Small supports on the inside of a clear acrylic chamber carry loose shelves at their corners. Each fits a 6.1 mm hole through a 5 mm wall and must not show beyond the outer face. The shelf's edge may stand up to 3 mm away from the wall, and the support must still hold it safely. A full load set over one corner puts 40 N on a single support. Shelves are lifted on and off by hand, and the chamber is washed with water and neutral detergent. Sixteen go into each cabinet, 16,000 a year.

Sixteen thousand small round parts a year suit injection moulding. Acrylic matches the wall and bonds to it with solvent cement.

The head is 9 mm across and 10 mm long. With the shelf 3 mm off the wall, 7 mm of it still lies under the shelf. The tip's rim is rounded by 1.5 mm for the hands that reach past it.

A 6 mm spigot, 4.5 mm long, stops 0.5 mm short of the outer face. The wider head forms a shoulder that sets the depth and adds area for cement.

A 3 mm core runs in from the tip and stops 2 mm before the spigot's end. It keeps the thick head from sinking as it cools. The hollow root is the weakest section: 40 N × 8.5 mm / 20 mm³ = 17 MPa, about a quarter of acrylic's strength.

The model, in FreeCAD:

```python
"""Shelf stud."""

import math

import FreeCAD as App
import Part
from FreeCAD import Vector

DRAFT = 0.5
STUD_D = 9
STUD_L = 10
SPIGOT_D = 6
SPIGOT_L = 4.5


def drafted_pin(radius, length, base, direction):
    return Part.makeCone(
        radius, radius - length * math.tan(math.radians(DRAFT)), length, base, direction
    )


up = Vector(0, 0, 1)
down = Vector(0, 0, -1)

stud = drafted_pin(STUD_D / 2, STUD_L, Vector(0, 0, 0), up)
top_edges = [e for e in stud.Edges if e.CenterOfMass.z > STUD_L - 0.01]
stud = stud.makeFillet(1.5, top_edges)

spigot = drafted_pin(SPIGOT_D / 2, SPIGOT_L, Vector(0, 0, 0), down)
stud = stud.fuse(spigot).removeSplitter()

bore = drafted_pin(1.5, STUD_L + SPIGOT_L - 2, Vector(0, 0, STUD_L), down)
stud = stud.cut(bore)

result = stud
Part.show(result)
```
